The rear opening of a robot's base needs a removable panel that carries its connectors and backup battery. Positions are from the opening's centre, seen from behind, as height / distance to the left.

- The opening is 116 high × 204 wide. Six M5 threads surround it at ±66 / 0 and ±111. A soft gasket lies between.
- Power socket at −32 / +52: opening 35 × 73, four M4 screws on 32 × 83. Its metal frame has a flange of 43 × 93, and the base's earth lead ends on it.
- Signal socket at −32 / −52: opening 35 × 60, four M4 screws on 32 × 70.
- Circuit board at +29 / +50: four M3 screws on 36 × 62.
- Battery at +29 / −48: two M3 screws 66 apart across.
- Battery cover at +29 / 0: four M4 screws on 36 × 198.
- Lead grommet, 14 mm, at +29 / +2.
- Inside, a cable bracket: two M4 screws at +24 / +47 and +67.
- Sealing is IP54, and plugs are pulled daily.
- 300 a year.

Everything here is a hole in a flat panel, so I laser-cut it from S235 sheet, then drill, tap and paint it. Painted all over and on its gasket, the panel would have no sure earth. So the threads and the power socket's seat, 43 × 93 mm, are masked from the paint. The socket's frame comes painted too, so a serrated washer under each of its four screws bites through to the metal, and from the frame the earth lead runs to the base. On every robot the path from panel to base is measured before the power goes on, and may have 0.1 ohm at most.

Thickness is the main choice. The screws for sockets, board, battery, cover and bracket all go into the panel itself, with no loose nuts to drop into the base. At 4 mm an M4 thread has nearly six turns and an M3 eight. The same 4 mm keeps the edge stiff between the M5 screws, which stand up to 132 mm apart on a soft gasket.

The outline is 146 × 236 mm with 5 mm corners. It overlaps the opening by 15 mm at top and bottom and 16 mm at the sides, which gives the gasket its land and puts the screw centres 7 mm from the edge. The M5 holes are 5.5 mm. Between the two socket openings 37.5 mm of metal remains, so the panel stays stiff where plugs are pulled.

The model, in FreeCAD:

```python
"""Connector plate. Seen from behind the robot, X is up and Y to the left; the opening's centre is at X = 88, Y = 0, and the inner face at Z = 0."""

import FreeCAD as App
import Part
from FreeCAD import Vector

CLEAR = {3: 3.4, 4: 4.5, 5: 5.5, 6: 6.6, 8: 9, 10: 11, 16: 18}
WINDOW_Z = 88
PANEL_W, PANEL_H, PANEL_T = 236, 146, 4  # connector plate
BOARD_SCREWS = (36, 62)
BOARD_Y = 50
BATTERY_Z, BATTERY_Y, BATTERY_SCREWS = 117, -48, 66  # outside on the connector plate
BATTERY_COVER_SCREWS = (36, 198)
BUSH_D = 14
BUSH_Y = 2
BASE_CLIP_AT = (-80, 57, 94)
SOCKET_Z = 56
SOCKET_CUT_W = 35
SOCKET_SCREWS_W = 32


class Socket:
    """A heavy-duty bulkhead socket. Each cable ends in an insert of its own, which clips into the frame from behind."""

    def __init__(self, y, screws, body):
        self.y = y
        self.screws = screws
        self.body = body


POWER_SOCKET = Socket(52, 83, 73)  # size 10B
ENCODER_SOCKET = Socket(-52, 70, 60)  # size 6B


def grid(w, h, x=0, y=0):
    return [(x + i * w / 2, y + j * h / 2) for i, j in ((1, 1), (-1, 1), (-1, -1), (1, -1))]


PANEL_SCREWS = [(WINDOW_Z + i * (PANEL_H - 14) / 2, j * (PANEL_W - 14) / 2) for i in (-1, 1) for j in (-1, 0, 1)]


def rounded(w, h, r, x=0, y=0):
    """A block as thick as the panel, centred at x, y, with rounded upright edges."""
    block = Part.makeBox(w, h, PANEL_T, Vector(x - w / 2, y - h / 2, 0))
    upright = [e for e in block.Edges if e.BoundBox.ZLength > PANEL_T / 2]
    return block.makeFillet(r, upright)


SOCKETS = (POWER_SOCKET, ENCODER_SOCKET)
# Painted all over but for the threads and the power socket's seat, 43 x 93 on the outer face: they earth the panel
PANEL_CUTS = {  # name: diameter and places
    "screws": (CLEAR[5], PANEL_SCREWS),
    "grommet": (BUSH_D, [(BATTERY_Z, BUSH_Y)]),
    "socket screws": (4, [p for s in SOCKETS for p in grid(SOCKET_SCREWS_W, s.screws, SOCKET_Z, s.y)]),
    "cover screws": (4, grid(*BATTERY_COVER_SCREWS, BATTERY_Z)),
    "bracket screws": (4, grid(0, 20, BASE_CLIP_AT[2] + 18, BASE_CLIP_AT[1])[1:3]),
    "board screws": (3, grid(*BOARD_SCREWS, BATTERY_Z, BOARD_Y)),
    "battery screws": (3, grid(0, BATTERY_SCREWS, BATTERY_Z, BATTERY_Y)[1:3]),
}

piece = rounded(PANEL_H, PANEL_W, 5, WINDOW_Z)
windows = [rounded(SOCKET_CUT_W, s.body, 2, SOCKET_Z, s.y) for s in SOCKETS]
holes = [Part.makeCylinder(d / 2, PANEL_T, Vector(x, y, 0)) for d, points in PANEL_CUTS.values() for x, y in points]

result = piece.cut(windows + holes)
Part.show(result)
```
